Mud and hose water must stay out of the ratchet of a mountain bike's rear hub. This seal closes the gap between the hub shell and the cassette sleeve, which turn against each other when coasting. Distances run outward from the floor of the shell's recess.

- The recess is 37.5 mm in diameter and 4.3 mm deep, with a groove 38.5 mm in diameter from 0 to 1.7 mm. The recess's mouth is chamfered 0.3 mm, to 38.1 mm across.
- The sleeve is a smooth 32 mm steel shaft out to 3.5 mm, where lugs 37 mm across begin.
- The sleeve goes in after the seal. Its end is a cone that starts at 30.8 mm.
- The seal is pushed in by hand, stays with the shell and needs no other piece to hold it.
- Grease inside, water and grit outside.
- 50,000 a year.

Nitrile rubber stands the grease, and a ring this simple can be compression moulded in one piece.

A bead on the outside holds it. It is 38.9 mm across when free, so it presses 0.2 mm on the groove's floor all round, and 1.2 mm wide in the 1.7 mm groove. Its leading corner is chamfered 0.5 mm, to 37.9 mm across, so it enters the recess's 38.1 mm mouth and is squeezed in from there.

From the bead a lip slopes inward and outward, toward the dirt, so that water from outside pushes it onto the shaft. Its tip is 0.8 mm wide along the shaft and about 0.64 mm thick, measured square to the slope. Its free bore is 31.5 mm. The groove squeezes the whole ring 0.2 mm inward on each side, which brings the bore to about 31.1 mm. That gives 0.45 mm of stretch on each side and still lets the sleeve's 30.8 mm cone enter and open it.

The whole seal is 2.5 mm wide when free, which leaves 1 mm to the turning lugs while it lies on the recess's floor. The groove lets it creep 0.5 mm outward, and the lip swings out some 0.6 mm as the shaft opens it, so at worst the lip rubs on the lugs. As drawn, the seal fails here. Its bead must become 1.5 mm wide at the rim and stay 1.2 mm wide at the lip's root. Then it can creep only 0.2 mm, and about 0.2 mm is left.

The model, in CadQuery:

```python
"""Freehub seal."""

import cadquery as cq

RECESS_D = 37.5
SKIRT_D = 32  # the sleeve's smooth shaft, on which the lip runs
SEAL_W, SEAL_RIM, LIP_T, LIP_PRESS = 2.5, 1, 0.8, 0.25
BEAD_H = 0.5
BEAD_W = 1.2
BEAD_PRESS = 0.2
FREEHUB_SEAL = RECESS_D, SKIRT_D  # bore, shaft


def seal_section(bore, shaft):
    """Drawn free: a chamfered bead that snaps into the bore's groove, and a lip that leans outward on the shaft."""
    bead, root, lip = bore / 2 + BEAD_H + BEAD_PRESS, bore / 2 - SEAL_RIM, shaft / 2 - LIP_PRESS
    return [(lip, SEAL_W - LIP_T), (root, 0), (bead - BEAD_H, 0), (bead, BEAD_H), (bead, BEAD_W),
            (root, BEAD_W), (lip, SEAL_W)]


half_section = seal_section(*FREEHUB_SEAL)

result = (
    cq.Workplane("XZ")
    .polyline(half_section)
    .close()
    .revolve(360, (0, 0, 0), (0, 1, 0))
)
```
